Where a flat three-core ribbon, 3.6 x 1.2 mm, leaves a servo's case, something must keep tugs and bends off its solder joints. The wall is 0.9 thick and has a notch open at the bottom, about 5.8 wide at the level of the part's underside and 5.3 at its roof; once a cover closes it, the opening is 3.0 high. The part is threaded on the ribbon before soldering and slid into the notch from below, must not pull through either way, and sees damp and engine vibration, at 200,000 a year.

Rubber can be squeezed onto the ribbon by closing the case, so no clamp is needed. The neck is 5.4 x 3.4 and the closed notch 3.0 high, which gives 0.4 of squeeze. The slot is 3.6 x 1.1 against a ribbon 1.2 thick, so it grips before the cover goes on.

The neck is 1.1 long for a 0.9 wall. Inside, a 7.0 x 4.0 flange, 0.9 thick, overlaps the notch by about 0.6 a side and stops an outward pull. Outside, a boot of the same size stops the part from being pushed in; it is 1.8 long and tapers 12 degrees, so it softens toward its end and spreads the bend.

Thermoplastic rubber is injection moulded without a cure. The mould parts through the middle, and one slide forms the slot.

The model, in FreeCAD:

```python
"""Strain relief. Its origin lies in the middle of the end wall."""

import math

import FreeCAD as App
import Part
from FreeCAD import Vector

FIT = 0.05  # half the neck's play at each face of the wall
MIDDLE_WALL = 0.9
RELIEF_NECK, RELIEF_FLANGE, RELIEF_FLANGE_T = (5.4, 3.4), (7.0, 4.0), 0.9
RELIEF_SLOT = (3.6, 1.1)
RELIEF_BOOT_L, RELIEF_BOOT_SLANT = 1.8, 12


def rounded_rectangle(length, width, radius, y):
    """Wire across the y axis, centred on it."""
    x, z = length / 2, width / 2
    r = radius
    m = r * (1 - math.sqrt(0.5))  # from the corner to the middle of its arc
    return Part.Wire([
        Part.LineSegment(Vector(-x + r, y, -z), Vector(x - r, y, -z)).toShape(),
        Part.Arc(Vector(x - r, y, -z), Vector(x - m, y, -z + m), Vector(x, y, -z + r)).toShape(),
        Part.LineSegment(Vector(x, y, -z + r), Vector(x, y, z - r)).toShape(),
        Part.Arc(Vector(x, y, z - r), Vector(x - m, y, z - m), Vector(x - r, y, z)).toShape(),
        Part.LineSegment(Vector(x - r, y, z), Vector(-x + r, y, z)).toShape(),
        Part.Arc(Vector(-x + r, y, z), Vector(-x + m, y, z - m), Vector(-x, y, z - r)).toShape(),
        Part.LineSegment(Vector(-x, y, z - r), Vector(-x, y, -z + r)).toShape(),
        Part.Arc(Vector(-x, y, -z + r), Vector(-x + m, y, -z + m), Vector(-x + r, y, -z)).toShape(),
    ])


neck = MIDDLE_WALL / 2 + 2 * FIT
length, width = RELIEF_NECK
relief = Part.makeBox(length, 2 * neck, width, Vector(-length / 2, -neck, -width / 2))

flange = Part.Face(rounded_rectangle(*RELIEF_FLANGE, 0.6, -neck))
flange = flange.extrude(Vector(0, -RELIEF_FLANGE_T, 0))

length, width = RELIEF_FLANGE
inset = RELIEF_BOOT_L * math.tan(math.radians(RELIEF_BOOT_SLANT))
boot = Part.makeLoft([
    rounded_rectangle(length, width, 0.9, neck),
    rounded_rectangle(length - 2 * inset, width - 2 * inset, 0.9 - inset, neck + RELIEF_BOOT_L),
], True, True)

relief = relief.fuse(flange).fuse(boot).removeSplitter()

length, width = RELIEF_SLOT
r = width / 2
x = length / 2 - r
y = -(neck + RELIEF_BOOT_L)
slot = Part.Wire([
    Part.LineSegment(Vector(-x, y, -r), Vector(x, y, -r)).toShape(),
    Part.Arc(Vector(x, y, -r), Vector(x + r, y, 0), Vector(x, y, r)).toShape(),
    Part.LineSegment(Vector(x, y, r), Vector(-x, y, r)).toShape(),
    Part.Arc(Vector(-x, y, r), Vector(-x - r, y, 0), Vector(-x, y, -r)).toShape(),
])
relief = relief.cut(Part.Face(slot).extrude(Vector(0, -2 * y, 0)))

result = relief
Part.show(result)
```
